In a fairground robot, two sausages hang side by side in a three-pronged fork, and a pin through all of them makes the joint. There are six such joints in a robot and three robots a year: 18 pins, plus spares, because sausages are changed often.

- The fork is 56.5 mm wide over all: outer prongs 5 mm, middle prong 7.5 mm, gaps 19.5 mm.
- The prongs are plastic, 6.5 mm thick. Their holes are drilled to suit the pin.
- The sausages are 14 mm thick, pierced by hand, and grip the pin. It turns with them in the prongs.
- Cloth tape is wrapped over the fork's outer faces, so nothing may stand proud there.
- Each sausage pushes on the pin with up to 6 N.
- Fat gets everywhere. Stewards draw the pin by hand and throw it away with the meat.

A pin that goes out with the meat should cost next to nothing, so I saw it from a bamboo skewer. Steel would be stronger than the joint needs, and would have to be picked out of the waste.

I check 2 mm thickness with the whole 6 N in the middle of a 19.5 mm gap: 6 x 19.5 / 4 = 29 N mm. Divided by a section modulus of 0.785 mm3, that gives 37 MPa, well within what bamboo bears along its fibres. A thicker pin would only make a larger hole in the sausage and leave less plastic in the prongs.

The pin is 54.5 mm long, 2 mm less than the fork's width. One end is flush under the tape; the other stops 2 mm inside its prong's outer face and still has 3 mm of the prong round it. It is a round rod with square ends, and near the sunk end I file a groove 0.4 mm deep round it for a loop of cotton thread.

The loop is there because a plain pin with flush ends leaves greasy fingers nothing to pull, and a longer one would stand proud under the tape. The loop is 40 mm long, enough to hook a finger in, so grease doesn't matter. It is hitched round the groove before the pin goes in, flush end first. The holes are drilled 2.4 mm, which leaves 0.4 mm beside the pin for the 0.25 mm thread. The loop is then poked into the mouth of the hole with a spare pin, its knot last: 80 mm of thread is 3.9 mm3, and the 2 mm of empty hole holds 9 mm3.

To draw the pin, stewards peel the tape off that end only. The knot lies against the tape's glue and should come out with it; if grease prevents that, a fingernail or the tip of a spare pin picks it out. Then they hook a finger in the loop and pull.

The two sausages touch 2 x 14 x 3.14 x 2 = 176 mm2 of pin. If they press on it with 0.1 MPa, at a friction of 0.3, the pull is about 5 N. Strong cotton thread of 0.25 mm bears some 10 N; the loop has two strands, and even if the knots cost half, 10 N is left. The 1.1 mm of bamboo beyond the groove is sheared with only 5 / (3.14 x 1.2 x 1.1) = 1.2 MPa. Cotton goes out with the meat, as the bamboo does.

The part in FreeCAD (millimetres):

```python
"""Joint pin."""

import FreeCAD as App
import Part
from FreeCAD import Vector

PAIR = 27                             # between the middles of the two sausages
GAP_W = 19.5
PRONG_W = 5
FORK_W = PAIR + GAP_W + 2 * PRONG_W
PIN_D = 2
TUCK = 2                              # one end stops so far inside the prong's face: room for a loop of thread to draw the pin by
NECK_R, NECK_AT = 0.4, 1.5            # the round groove that holds the loop, and its middle from that end

Y = Vector(0, 1, 0)

# flush at -y, sunk at +y
pin = Part.makeCylinder(PIN_D / 2, FORK_W - TUCK, Vector(0, -FORK_W / 2, 0), Y)
neck = Part.makeTorus(PIN_D / 2, NECK_R, Vector(0, FORK_W / 2 - TUCK - NECK_AT, 0), Y)
pin = pin.cut(neck)

result = pin
Part.show(result)
```
